A battery box of thin steel sheet hangs beside the mast of a crane-hung lifter, one on each side. I need the piece between box and mast.

Take the corner where the box's inner side wall meets the plane of the mast's rear bar. The wall runs forward from there, 135 mm deep and 166 mm high. The bar's face starts 2 mm from the corner and runs toward the mast, whose side is 37 mm from the corner. The bar has two M6 threads, 18 mm from the corner and 90 mm apart in height, centred 8 mm above the wall's mid-height, and the screws go in from the front.

The full box weighs 5.5 kg. Its centre is 52 mm outward from the corner and up to 67 mm forward. The box must come off the mast with its bracket for repair. Spray and dust. 1,000 a year.

Two faces at right angles call for an angle section. I saw it from 30 x 30 x 3 mm angle in S235, 120 mm long, and drill it in a jig; bending sheet for the same shape would gain nothing.

One leg is welded to the box's wall, and the other lies on the bar. The 30 mm leg leaves 7 mm to the mast's side. Its two holes are 18 mm from the heel, so an M6 head clears the other leg and a key can reach it from the front. They are 7 mm, which lets the box be set straight.

The length leaves 15 mm beyond each hole and spreads the weld along most of the thin wall. The weight, 54 N at 67 mm, pulls on the upper screw with only 40 N, so 3 mm of steel is ample. Bare S235 would rust in the spray, so the bracket is painted together with the box after welding.

The part in FreeCAD (millimetres):

```python
"""Battery bracket.

The heel lies along z in the brief's corner, with x toward the mast and y forward.
z = 0 is midway between the threads, 8 above the wall's mid-height.
"""

import FreeCAD as App
import Part
from FreeCAD import Vector

ANGLE = 30
ANGLE_T = 3
ANGLE_LENGTH = 120
ANGLE_HOLE = 7
ANGLE_HOLE_IN = 18
ANGLE_HOLE_PITCH = 90
ALONG_Y = Vector(0, 1, 0)

points = [(0, 0), (ANGLE, 0), (ANGLE, ANGLE_T), (ANGLE_T, ANGLE_T), (ANGLE_T, ANGLE), (0, ANGLE), (0, 0)]
profile = Part.makePolygon([Vector(x, y, -ANGLE_LENGTH / 2) for x, y in points])
bracket = Part.Face(profile).extrude(Vector(0, 0, ANGLE_LENGTH))
for s in (-1, 1):
    start = Vector(ANGLE_HOLE_IN, -1, s * ANGLE_HOLE_PITCH / 2)
    bracket = bracket.cut(Part.makeCylinder(ANGLE_HOLE / 2, ANGLE_T + 2, start, ALONG_Y))

result = bracket
Part.show(result)
```
